- One sheet of the toothed inner part of a servo motor's stator. The stack is 152.5 mm long, and its twelve teeth carry the coils.
- All sizes are from the motor's axis.
- Inside turns a rotor with eight poles, 51.8 mm over its band.
- Ready-wound coils are pushed onto the teeth from outside. Their sleeves are 8.0 mm wide inside at the outer end, and their inner cheeks rest at radius 27.6.
- A separate yoke ring then slides on endwise. For each tooth it has a flat at 45 mm with a groove in it, 5.1 wide at the mouth, 1.35 deep, widening by 20° a side. The joint is bonded.
- Each tooth carries about 1.5 mWb, alternating at 200 Hz. Peak torque on the whole stack is 34.4 N m.
- The winding runs at about 125 °C.
- 5,000 stacks a year.

A field alternating at 200 Hz calls for thin, insulated sheets: M400-50A, 0.5 mm thick, from a progressive die, with a phosphate coat.

Coils arrive from outside, so the teeth must be open there and joined at the bore. Bridges 0.5 mm thick and 2.8 mm long join them. They saturate at about 2 T, where each carries 2 T × 0.5 × 152.5 mm = 0.15 mWb. The two beside a tooth so lead up to 0.3 mWb past its coil, about a sixth of the 1.8 mWb that enters from the rotor, and leave the tooth its 1.5 mWb. In return all twelve teeth stay one piece and the bore stays as round as the die. At 53 mm it leaves 0.6 mm to the rotor.

The teeth are 7.9 mm wide and parallel, so the sleeves slide on. The field in them is 1.5 mWb / (7.9 × 152.5 mm) = 1.25 T, well below saturation. Toward the bore each widens to a 10 mm shoe, on which the coil's inner cheek rests.

Each tooth ends in a dovetail, 5 mm wide at its root and 1.35 high, with 0.05 mm of play in the yoke's groove for the adhesive.

CAD program (CadQuery, mm):

```python
"""Stator lamination."""

from math import cos, hypot, radians, sin, tan
import cadquery as cq

TEETH = 12
STATOR_SHEET = 0.5
STATOR_BORE = 53
TOOTH_W, SHOE_BACK, SHOE_W = 7.9, 27.6, 10
BRIDGE_T, BRIDGE_L = 0.5, 2.8  # the bridges close the slots toward the rotor; they saturate, and lead up to a sixth of the flux past the coils
SLOT_FLOOR = 45
SHEET_R = 0.3
DOVETAIL_W, DOVETAIL_H, DOVETAIL_ANGLE, DOVETAIL_PLAY = 5, 1.3, 20, 0.05  # filled with epoxy
FORMER_PLAY = 0.05
TOOTH_ANGLE, SLOT_ANGLE = 360 / TEETH, 180 / TEETH


def polar(r, angle):
    return r * cos(radians(angle)), r * sin(radians(angle))


def turned(x, y, angle):
    c, s = polar(1, angle)
    return x * c - y * s, x * s + y * c


def both_flanks(half):
    return [*((x, -y) for x, y in half), *reversed(half)]


def lean(height, angle):
    return height * tan(radians(angle))


def dovetail(play):
    """One flank of a tooth's end, or with play of its seat in the yoke, from the root outward."""
    heights = (play - DOVETAIL_PLAY, DOVETAIL_H + play)
    return [(SLOT_FLOOR + h, DOVETAIL_W / 2 + lean(h, DOVETAIL_ANGLE) + play / cos(radians(DOVETAIL_ANGLE))) for h in heights]


def star_outline():
    bridge = turned(STATOR_BORE / 2 + BRIDGE_T, -BRIDGE_L / 2, SLOT_ANGLE)
    half = [bridge, (SHOE_BACK, SHOE_W / 2), (SHOE_BACK, TOOTH_W / 2), (SLOT_FLOOR - DOVETAIL_PLAY, TOOTH_W / 2), *dovetail(0)]
    return [turned(x, y, k * TOOTH_ANGLE) for k in range(TEETH) for x, y in both_flanks(half)]


def at_tooth_root(edge):
    """Whether an upright edge stands where a tooth meets its shoe."""
    center = edge.Center()
    return abs(hypot(center.x, center.y) - hypot(SHOE_BACK, TOOTH_W / 2)) < 1e-3


result = (
    cq.Workplane("XY")
    .polyline(star_outline())
    .close()
    .extrude(STATOR_SHEET)
    .edges("|Z")
    .filter(lambda e: not at_tooth_root(e))
    .fillet(SHEET_R)
    .edges("|Z")
    .filter(at_tooth_root)
    .fillet(FORMER_PLAY * 4)
    .faces(">Z")
    .workplane(origin=(0, 0, 0))
    .hole(STATOR_BORE)
)
```
